- Closes the filling neck of a 20 L spray tank; opened many times a day with gloves on.
- Datum: the neck's rim and axis, z up.
- Neck: 136 mm outside, 130 mm bore. Four lugs, each 48 mm wide, stand out to 142 mm across, with undersides 10 mm below the rim. Stops on the neck end the turn.
- Seal: a soft foam ring, 135 × 120 × 4 mm, to be pressed to 2.7 mm and to stay with the cap when it is off.
- A breather valve with an 18 mm head and an 8 mm stem snaps into a 3 mm wall, inside the seal.
- Sloshing liquid, at most 0.05 bar.
- Pesticides, fertiliser, sun.
- 20,000 a year.

Less than a quarter turn should shut it, so four inner lugs, each 20 mm wide, hook under the neck's lugs. Their upper faces lie 12.65 mm below the sealing face, which presses the foam to 2.7 mm. Pressure lifts with only 5,000 Pa × 0.0133 m² = 66 N.

Polypropylene suits the chemicals and the mould. Plain grades turn brittle in the sun, so it must be a UV-stabilised one. Inner lugs would normally need collapsing cores. Here blades pass through four windows in the top and shape the lugs' upper faces. The windows start 135.5 mm across, and the stretched foam, about 138 mm across, laps them a little. But the neck's rim presses the foam from 130 mm outward, so a band 2.7 mm wide seals inside the windows and they can't leak.

The top is 3 mm thick, as the breather requires; its 8 mm hole sits clear of the handle. A 4 mm high ring, 123 mm across, stretches the foam by 2.5% and holds it.

For gloves there is a hollow grip bar, 104 × 24 mm and standing 10 mm above the top, and 16 ribs round the skirt.

CAD program (build123d, mm):

```python
"""Filler cap. z = 0 is the face that presses the seal. Each bayonet lug is moulded through a window outside the band that seals."""

import math
from build123d import *

X = Vector(1, 0, 0)
Z = Vector(0, 0, 1)
SHUT_OFF = 3  # the lean of a window's edge where the halves of a mould shut on each other
FILLER_D = 136
CAP_SKIRT = 20
SQUEEZED = 2.7
BAYONET_DROP = 10
BAYONET_OUT = 3
CAP_LUG = 20


def outline(corners, z=0.0, inset=0.0):
    """A closed wire at height z through counter-clockwise corners (x, y) or (x, y, radius), moved inward by inset."""
    ends = []
    for before, here, after in zip(corners[-1:] + corners[:-1], corners, corners[1:] + corners[:1]):
        p = Vector(*here[:2], z)
        a, b = (p - Vector(*before[:2], z)).normalized(), (Vector(*after[:2], z) - p).normalized()
        turn = math.atan2(a.cross(b).Z, a.dot(b))
        p += Z.cross(a + b) * (inset / (1 + a.dot(b)))
        r = max(here[2] - inset * math.copysign(1, turn), 0.4) if len(here) > 2 and here[2] else 0
        back = r * math.tan(abs(turn) / 2)
        ends.append((p - a * back, p + (b - a).normalized() * (math.hypot(r, back) - r), p + b * back) if r else (p,))
    edges = []
    for here, after in zip(ends, ends[1:] + ends[:1]):
        edges += [Edge.make_three_point_arc(*here)] if len(here) > 1 else []
        edges.append(Edge.make_line(here[-1], after[0]))
    return Wire(edges)


def rect(w, h, r=0, at=(0, 0)):
    return [(at[0] + s * w / 2, at[1] + t * h / 2, r) for s, t in ((-1, -1), (1, -1), (1, 1), (-1, 1))]


def around(count, solid, start=0):
    return [Rot(0, 0, start + 360 * k / count) * solid for k in range(count)]


def pad(corners, z0, z1, draft=1.0, inset=0.0):
    """An extrusion of the outline that narrows from z0 to z1 by the draft angle."""
    if not draft:
        return Solid.extrude(Face(outline(corners, z0, inset)), Z * (z1 - z0))
    return Solid.make_loft([outline(corners, z0, inset), outline(corners, z1, inset + abs(z1 - z0) * math.tan(math.radians(draft)))], ruled=True)


def boss(d, z0, z1, at=(0, 0), draft=1.0):
    """A round boss or core pin, d across at z0, that narrows toward z1."""
    plane, h = Plane((*at, z0), x_dir=X, z_dir=Z * (z1 - z0)), abs(z1 - z0)
    return Solid.make_cone(d / 2, d / 2 - h * math.tan(math.radians(draft)), h, plane) if draft else Solid.make_cylinder(d / 2, h, plane)


def disc(d, z0, z1, at=(0, 0)):
    return boss(d, z0, z1, at, 0)


def block(x, y, z):
    return Solid.make_box(abs(x[1] - x[0]), abs(y[1] - y[0]), abs(z[1] - z[0]), Plane((min(x), min(y), min(z))))


def revolved(profile):
    """The profile (radius, z) or (radius, z, corner radius) revolved about z."""
    return Solid.revolve(Plane.XZ * Face(outline(profile)), 360, Axis.Z)


def ring(outer, inner, z0, z1):
    return revolved([(inner / 2, z0), (outer / 2, z0), (outer / 2, z1), (inner / 2, z1)])


def cut(*tools):
    add(list(tools), mode=Mode.SUBTRACT)


CAP_SEAL, VENT_AT = (FILLER_D - 1, FILLER_D - 16, 4), (-40, 28)
CAP_BORE, CAP_LEDGE = FILLER_D + 2 * BAYONET_OUT + 1, 0.05 - SQUEEZED - BAYONET_DROP


def cap_windows(more=0.0):
    """The room of the four blades that mould the lugs' upper faces."""
    inner, outer, top = FILLER_D / 2 + 0.4 - more, CAP_BORE / 2 + 0.35 + more, 9
    lean = (top - CAP_LEDGE) * math.tan(math.radians(SHUT_OFF))
    blade = revolved([(inner, CAP_LEDGE), (outer, CAP_LEDGE), (outer + 0.3, top), (inner - lean, top)])
    return around(4, blade & pad(rect(90, CAP_LUG + 0.2 + more, at=(45, 0)), CAP_LEDGE, top, -SHUT_OFF))


r, low, ledge, seat = CAP_BORE / 2, -CAP_SKIRT, CAP_LEDGE, 1.025 * CAP_SEAL[1] / 2
with BuildPart() as cap:
    add(revolved([(r + 0.3, low), (r + 7, low), (r + 6.95, low + 3), (r + 3.3, low + 3), (r + 2.9, 3, 2.5), (0, 3), (0, 0), (seat - 2, 0),
                  (seat - 1.8, -4), (seat - 0.05, -4), (seat, 0), (r, 0)]))
    add(around(4, ring(2 * r + 2, FILLER_D + 1, ledge - 3, ledge) & block((0, 90), (-CAP_LUG / 2, CAP_LUG / 2), (low, 0))))
    cut(*cap_windows())
    add(around(16, pad(rect(4, 3, 1, (r + 3.8, 0)), low + 2, 0, 2), 11.25))
    add(pad(rect(104, 24, 10), 2, 13, 8))
    cut(pad(rect(104, 24, 10), -0.1, 10, 8, 2.7), disc(8, -1, 4, VENT_AT))

result = cap.part
```
